- Chassis of a wall air conditioner: it carries fan, coil and covers, guides the fan's air and catches the coil's rear drips.
- Positions (x,y,z) in mm from unit's middle, wall and underside; y is negative into the room.
- Fan 92 x 593, axis y −105, z 114; rubbers for 20 mm seats at x −342 and 273.
- Wall hooks 60 wide at x −270, −110, 50, 210, z 256; 6 mm side play.
- Screws: coil (−347/277,−21,178); drain pan (−347/277,−178,52); bottom cover (−350,−90,22), (281,−101,21), (−166/143,−78,14.5); motor cover, three at x 283.5, 41 from the axis.
- Flap pivots (−340/271,−142,31); its motor's ears at x 281, 35 apart.
- Ten vanes, 55 apart, from x −290 and 0.
- Casing catches x −280, 0, 280, z 281; electrical box pegs, 5 mm, (352,−6,170/210).
- Pipes' cable tie, 3.6 wide, passes the back wall at x 308 and 343, z 150.
- Rear drips fall into the drain pan's arm, open on top: x −379 to −353, back to y −10, top z 68.5.
- Bears the 8.1 kg unit; cold and wet.
- 300,000 yearly.

So many seats in fixed relation call for one moulding, and HIPS shrinks little. I draw it along a line tilted 40 degrees from upright toward the room, so that scroll, rear trough and end walls all release together. Slides form the cross holes.

The scroll has a radius of 66 mm, offset from the fan's axis: it starts about 6 mm from the wheel and opens to 34 mm. The end walls, 3 mm thick, stop on a line through the axis, so the fan drops into half-round seats with its rubbers on.

The trough behind the scroll has a dam at each end and a spout at the left. Above it rises a 2.5 mm back wall with four windows of 72 mm, which gives the hooks their 6 mm of play. Ribs beside each window carry the 80 N down into the trough. The flap's left seat is slit so that it springs open for the pin. Vane sleeves and screw bosses are moulded on. A web 4 mm wide joins each of the two bosses for the drain pan to its end wall over the full 11 mm. Without it the boss would only graze the wall, on a neck at most 2.1 mm wide that runs out 9 mm down, and a screw driven at 0.2 N·m would load that neck to about 75 MPa, where HIPS bears some 25. The web brings the stress down to 7 MPa.

The part in CadQuery (millimetres):

```python
"""Base frame, drawn in the fan's frame: origin on the fan's axis at the unit's middle, x as in the brief,
z along the mould's draw (40 degrees from upright, toward the room), y up the rear of the scroll."""

import math
import cadquery as cq

WIDTH = 770
DEPTH = 233
WALL = 2.5
DRAFT = 0.6
BELLY = 135  # height of the foremost line
CHIN = [(115, 62), (300, 14), (60, 10.5)]  # radius and sweep of the arcs below it
OUTLET, CHEEK = (-340, 270.5), 3
PIVOT = (-142, 31)
PIN_D = 5
HUB_D = 8.5
FAN_AT, FAN_TILT = (-105, 114), 40
BEARING_D = 20
SCROLL_AT, SCROLL_R, FLOOR_END, GUIDE_Z = (-14, -14), 66, -63.5, 10
FLOOR_Z, GUIDE_Y = SCROLL_AT[1] - SCROLL_R, SCROLL_AT[0] + SCROLL_R
NOSE = (-50.5, -17)
PAN_FRONT = (-93, -1)
PAN_LIP = -99.2
SCREW_Y = -96
TROUGH_X = (-372, 299)
ARM_X = (-379, -353)
RIB_X, RIB_H, SPRUE_AT, SPRUE_H, RING_SEAT, VANE_PIVOT = (-262, -142, -26.5, 119, 205), 8, (-26.5, -38), 19, (8, 1.08), 6.5
VANE_X = (-290, 0)
VANE_PITCH = 55
VANES = 5
VANE_Y = -28
VANE_ARM = 22
VANE_SWING = 30
ROD_T = 2.5
CUP_X = 283.5
CUP_EARS = 41
REAR_SCREW = (106, -5)
BACK_Y, BACK_X, BACK_Z, TOOTH_X, PAD_X = -6, 372, (140.6, 280.9), (-280, 0, 280), (-270, -30, 210)
PLATE_Z = (130, 256)
SHEET = 0.76
BEND_R = 1
HOOK_X = (-270, -110, 50, 210)
HOOK_W = 60
SIDE_PLAY = 6
COVER_SCREWS, LUG_X, LUG_AT, LUG_END, TIE_Z = [(-350.5, -90, 22), (281, -101, 21)], (-166, 143), (-78, 14.5), 9.1, 150
BEND_D = 5.5
GAS_D = 7.938
SIDE_X = (-342, 271.7)
SIDE_HOLE = 5.5
SLEEVE_T = 5
LIQUID_RUN, GAS_RUN = (335, -16.3, 16, -50), (317, -17.5, 37, 0)  # x of the drop, y and z of the run, x of its end
BOX_X = (328, 376)
BOX_POSTS = (170, 210)
PEG_D = 5
PILOT = 2.3
CLEAR = 3.2
BOSS = 7
STEP_OFFSET = 8
STEP_EARS = 35
STEP_X = 281
STEP_TURN = 22
SLOPE = math.tan(math.radians(DRAFT))
BOX_MID = sum(BOX_X) / 2
CHEEK_X = (OUTLET[0] - CHEEK / 2 + FLOOR_Z * SLOPE, OUTLET[1] + CHEEK / 2 - FLOOR_Z * SLOPE)  # their middles, at the fan's axis
PAN_SCREW_X = (CHEEK_X[0] - 4.3, CHEEK_X[1] + 4.3)
COIL_SCREW_X = (SIDE_X[0] + SHEET - SIDE_HOLE, SIDE_X[1] + SIDE_HOLE)
CHEEK_BOSSES = [(x, SCREW_Y, PAN_FRONT[1]) for x in PAN_SCREW_X]
VANE_SPOTS = [x + k * VANE_PITCH for x in VANE_X for k in range(VANES)]


def turned(point, angle, about=(0, 0)):
    c, s = math.cos(math.radians(angle)), math.sin(math.radians(angle))
    u, v = point[0] - about[0], point[1] - about[1]
    return about[0] + u * c - v * s, about[1] + u * s + v * c


def fan(y, z):
    """A point of the unit's frame in the fan's."""
    return turned((y - FAN_AT[0], z - FAN_AT[1]), -FAN_TILT)


def unit(y, z):
    """A point of the fan's frame in the unit's."""
    return turned((y + FAN_AT[0], z + FAN_AT[1]), FAN_TILT, FAN_AT)


TIE_X = (GAS_RUN[0] - GAS_D / 2 - SLEEVE_T, LIQUID_RUN[0] + BEND_D / 2 + SLEEVE_T)
CUP_SCREWS = [turned((0, -CUP_EARS), angle) for angle in (-75, 0, 75)]
STEPPER = cq.Plane((STEP_X, *PIVOT), (0, *turned((1, 0), -STEP_TURN)), (-1, 0, 0))
STEP_SCREWS = [STEPPER.toWorldCoords((s * STEP_EARS / 2, -STEP_OFFSET, 0)).toTuple() for s in (-1, 1)]
HOOK_Y = fan(*turned((0, PLATE_Z[1]), FAN_TILT, (-SHEET - BEND_R, PLATE_Z[1])))[0]


def bar(outline):
    """A (y, z) outline, drawn out past both ends of the unit."""
    return cq.Workplane("YZ", origin=(-WIDTH, 0, 0)).polyline(outline).close().extrude(2 * WIDTH)


def prism(outline, x0, x1, lean=(0, 0), root=(0, 0), way=(0, 1)):
    """A (y, z) outline or a bar from x0 to x1, as measured at root. Each end leans in along way by so many drafts."""
    body = bar(outline) if isinstance(outline, list) else outline
    for x, out, k in zip((x0, x1), (-1, 1), lean):
        end = cq.Plane((x, *root), (0, -way[1], way[0]), (out, k * SLOPE * way[0], k * SLOPE * way[1]))
        body = body.cut(cq.Workplane(end).rect(1000, 1000).extrude(2 * WIDTH))
    return body


def post(at, d, length, lean=1, way=(0, 0, 1)):
    """A round post that ends at a point and widens (or, with a lean of -1, narrows) toward its foot."""
    way = cq.Vector(*way).normalized()
    return cq.Solid.makeCone(d / 2 + lean * SLOPE * length, d / 2, length, cq.Vector(*at) - way * length, way)


def skin_z(y, inset=0):
    """Height of the unit's underside, so far inside the skin."""
    at, way = (inset - DEPTH, BELLY), math.radians(-90)
    for radius, sweep_angle in CHIN:
        r = radius - inset
        mid = (at[0] - r * math.sin(way), at[1] + r * math.cos(way))
        way += math.radians(sweep_angle)
        at = (mid[0] + r * math.sin(way), mid[1] - r * math.cos(way))
        if y <= at[0]:
            break
    return mid[1] - math.sqrt(r**2 - (y - mid[0]) ** 2)


def scroll(r, drop=0):
    """The lower rear quarter of the scroll as a bar, from so far below its axis."""
    return (
        cq.Workplane("YZ", origin=(-WIDTH, *SCROLL_AT))
        .moveTo(0, -drop)
        .lineTo(0, -r)
        .threePointArc((r * math.sqrt(0.5), -r * math.sqrt(0.5)), (math.sqrt(r**2 - drop**2), -drop))
        .close()
        .extrude(2 * WIDTH)
    )


def keyhole(x0, x1, d, mouth, length=25):
    """A round seat for the flap with a narrower way in."""
    plane = cq.Plane((x0, *fan(*PIVOT)), (0, *turned((1, 0), -90 - FAN_TILT)), (1, 0, 0))
    way_in = [(0, -mouth / 2), (length, -mouth / 2 - length / 25), (length, mouth / 2 + length / 25), (0, mouth / 2)]
    seat = cq.Workplane(plane).circle(d / 2).extrude(x1 - x0)
    return seat.union(cq.Workplane(plane).polyline(way_in).close().extrude(x1 - x0))


def cheek_outline():
    """An end wall of the air duct, in the fan's frame."""
    rim = [fan(y, skin_z(y, WALL + 1.2)) for y in (-170.5, -156, -140, -124, -108)]
    return scroll(SCROLL_R + WALL, WALL).union(
        bar([(GUIDE_Y + 1.5, 0), (NOSE[0] + 1, 0), (NOSE[0] + 0.7, NOSE[1] - 0.3), PAN_FRONT, (PAN_LIP, PAN_FRONT[1]), *rim, (FLOOR_END, FLOOR_Z), (FLOOR_END, FLOOR_Z - WALL),
             (SCROLL_AT[0], FLOOR_Z - WALL), (GUIDE_Y + 1.2, SCROLL_AT[1] - 5)])
    )


BACK = [(GUIDE_Y + 2.4, SCROLL_AT[1] - WALL), fan(BACK_Y, BACK_Z[0]), fan(BACK_Y, BACK_Z[1])]  # underside of the rear trough, and the back


def lug_slot(x):
    """It runs along the scroll's floor, and lets a level screw pass."""
    return cq.Workplane("XZ", origin=(x, *fan(LUG_AT[0] + 1, LUG_AT[1]))).slot2D(CLEAR + 0.8, CLEAR, 90).extrude(4, both=True)


duct = scroll(SCROLL_R).union(
    bar([(SCROLL_AT[0], FLOOR_Z), (GUIDE_Y, SCROLL_AT[1] - 2), (GUIDE_Y + 0.5, 5), (-120, 5), (-120, FLOOR_Z)])
)
base = prism(cheek_outline(), OUTLET[0] - CHEEK, OUTLET[1] + CHEEK, (-1, -1), (0, FLOOR_Z))
base = base.cut(prism(duct, *OUTLET, (-1, -1), (0, FLOOR_Z)))

# rear trough with its end dams and its spout over the pan's arm, and the back wall
gutter, corner = (GUIDE_Y + 3.2, SCROLL_AT[1] + 0.5), fan(BACK_Y - WALL, BACK_Z[0] + WALL)
base = base.union(prism([(GUIDE_Y, SCROLL_AT[1] - WALL), *BACK[:2], corner, gutter, (GUIDE_Y + 2.6, GUIDE_Z), (GUIDE_Y + 0.6, GUIDE_Z)], *TROUGH_X, (1, 1)))
base = base.union(prism([*BACK[1:], fan(BACK_Y - WALL, BACK_Z[1]), corner], -BACK_X, BACK_X, (1, 1)))
dam = [(GUIDE_Y + 1.5, SCROLL_AT[1] - 1), fan(BACK_Y - 1, BACK_Z[0] + 1), fan(BACK_Y - 1, 154), (GUIDE_Y + 1.5, GUIDE_Z - 1)]
for x in (TROUGH_X[0] + 1, TROUGH_X[1] - 3):
    base = base.union(prism(dam, x, x + 2, (1, 1)))
drain = (sum(ARM_X) / 2 + 2, GUIDE_Y + 7.8)
base = base.union(prism([*BACK[:2], (BACK[0][0], -60)], *ARM_X).intersect(post((*drain, SCROLL_AT[1]), 10.6, 13, -1)))
base = base.cut(post((*drain, SCROLL_AT[1] + 3), 7.4, 20))

# on the back wall: bosses for the coil, teeth for the casing, hook windows between ribs, pads, and holes for the box's pegs and the pipes' tie
before_back = bar([fan(*p) for p in ((BACK_Y - 201, -300), (BACK_Y - 1, -300), (BACK_Y - 1, 300), (BACK_Y - 201, 300))])
for x in COIL_SCREW_X:
    base = base.union(before_back.intersect(post((x, *REAR_SCREW), BOSS, 25)))
    base = base.cut(post((x, *REAR_SCREW), PILOT + 0.1, 18, -1))
tooth = [fan(*p) for p in ((BACK_Y, BACK_Z[1] - 1), (BACK_Y, BACK_Z[1] + 1.7), (BACK_Y - 0.6, BACK_Z[1] + 1.7), (BACK_Y - WALL, BACK_Z[1]), (BACK_Y - WALL, BACK_Z[1] - 1))]
for x in TOOTH_X:
    base = base.union(prism(tooth, x - 8, x + 8))
rib = [fan(*p) for p in ((BACK_Y - 1, BACK_Z[0] + 1), (BACK_Y - 1, 250), (-12, 246), (-25, 195), (-27, BACK_Z[0] - 0.5))]
for x in HOOK_X:
    base = base.cut(cq.Workplane("XY", origin=(x, HOOK_Y - 4.5, 52)).box(HOOK_W + 2 * SIDE_PLAY, 9, 30))
    for dx in (-HOOK_W / 2 - SIDE_PLAY - 2, HOOK_W / 2 + SIDE_PLAY + 2):
        base = base.union(prism(rib, x + dx - 0.65, x + dx + 0.65, (1, 1), rib[2]))
pad_outline = [fan(*p) for p in ((BACK_Y - 1, 146), (-SHEET, 146), (-SHEET, 240), (BACK_Y - 1, 249))]
for x in PAD_X:
    base = base.union(prism(pad_outline, x - 1, x + 1, (2, 2), fan(BACK_Y, 240), turned((1, 0), -FAN_TILT)))
for z in BOX_POSTS:
    base = base.cut(cq.Workplane("XY", origin=(BOX_MID, *fan(BACK_Y - WALL / 2, z))).box(PEG_D + 0.3, PEG_D + 0.35, 14))
for s, x in zip((-1, 1), TIE_X):
    base = base.cut(cq.Workplane("XY", origin=(x + s * 0.4, *fan(BACK_Y - WALL / 2, TIE_Z))).box(2, 5, 14))

# under the scroll: ribs with the gate's pad, lugs for the bottom cover, and sleeves for the vanes
base = base.union(post((*SPRUE_AT, FLOOR_Z - 1), 5.4, SPRUE_H - 1, -1))
floor_rib = [(FLOOR_END + 14, FLOOR_Z - 1), (FLOOR_END + 26, FLOOR_Z - RIB_H), (0, FLOOR_Z - RIB_H), (24, FLOOR_Z + 10), (5, FLOOR_Z + 1.5), (SCROLL_AT[0], FLOOR_Z - 1)]
for x in RIB_X:
    base = base.union(prism(floor_rib, x - 0.9, x + 0.9, (1, 1), (0, FLOOR_Z), (0, -1)))
y, z = LUG_AT
lug = [fan(*p) for p in ((y, LUG_END), (y + 2, LUG_END), (y + 2, z + 17), (y, z + 15.5))]
for x in LUG_X:
    base = base.union(prism(lug, x - 5, x + 5, (2, 2), fan(*LUG_AT), turned((0, -1), -FAN_TILT)))
    base = base.cut(lug_slot(x))
for x in VANE_SPOTS:
    base = base.union(post((x, VANE_Y, FLOOR_Z - 1), BOSS, VANE_PIVOT - 1, -1))
base = base.cut(cq.Workplane("XY", origin=(0, 0, FLOOR_Z - 11)).pushPoints([(x, VANE_Y) for x in VANE_SPOTS]).circle(2).extrude(20))
# a squeezed ring under the first vane keeps each set
base = base.cut(cq.Workplane("XY", origin=(0, 0, FLOOR_Z)).pushPoints([(x, VANE_Y) for x in VANE_X]).circle(RING_SEAT[0] / 2).extrude(RING_SEAT[1], both=True))
stops = [(x + k * VANE_PITCH + dx, VANE_Y + dy) for x in VANE_X for k, s in ((0, -1), (VANES - 1, 1)) for dx, dy in [turned((s * 5.5, -VANE_ARM), s * VANE_SWING)]]
base = base.union(cq.Workplane("XY", origin=(0, 0, FLOOR_Z)).pushPoints(stops).circle(2).extrude(ROD_T + 0.2))  # stops of the link rods

# on the cheeks: bosses for the pan, each on a web that takes its screw's torque, and seats for the rubbers of bearing and motor
web = [(SCREW_Y - 2.12, PAN_FRONT[1]), (SCREW_Y + 2.12, PAN_FRONT[1]), (SCREW_Y + 2, PAN_FRONT[1] - 11), (SCREW_Y - 2, PAN_FRONT[1] - 11)]
for at, cheek in zip(CHEEK_BOSSES, CHEEK_X):
    base = base.union(prism(web, *sorted((at[0], cheek))))
    base = base.union(post(at, BOSS - 1, 11, -1))
    base = base.cut(post(at, PILOT + 0.1, 9.5, -1))
for x in CHEEK_X:
    base = base.cut(cq.Workplane("YZ", origin=(x, 0, 0)).circle(BEARING_D / 2).extrude(3, both=True))

# seats of the flap, and bosses for its motor, the fan motor's cover and the bottom cover
base = base.cut(keyhole(OUTLET[0] - 8, OUTLET[0] + 1, PIN_D + 0.3, PIN_D - 0.8))
jaws = cq.Plane((OUTLET[0] - 8, *fan(*PIVOT)), (0, *turned((1, 0), -90 - FAN_TILT)), (1, 0, 0))
base = base.cut(cq.Workplane(jaws).rarray(1, 5.5, 1, 3).rect(32, 1.2).extrude(9))  # three slits let the left seat spring
base = base.cut(keyhole(OUTLET[1] - 1, OUTLET[1] + 8, HUB_D + 0.5, HUB_D + 0.2))
for spots, pilot in (([*COVER_SCREWS, *[(CUP_X, *unit(*p)) for p in CUP_SCREWS]], PILOT), (STEP_SCREWS, 2.8)):
    for x, y, z in spots:
        seat = (x, *fan(y, z))
        base = base.union(post(seat, BOSS, abs(x - OUTLET[x > 0]) - 1.5, way=(x, 0, 0)))
        base = base.cut(post(seat, pilot + 0.1, 9.3, -1, way=(x, 0, 0)))

result = base
```
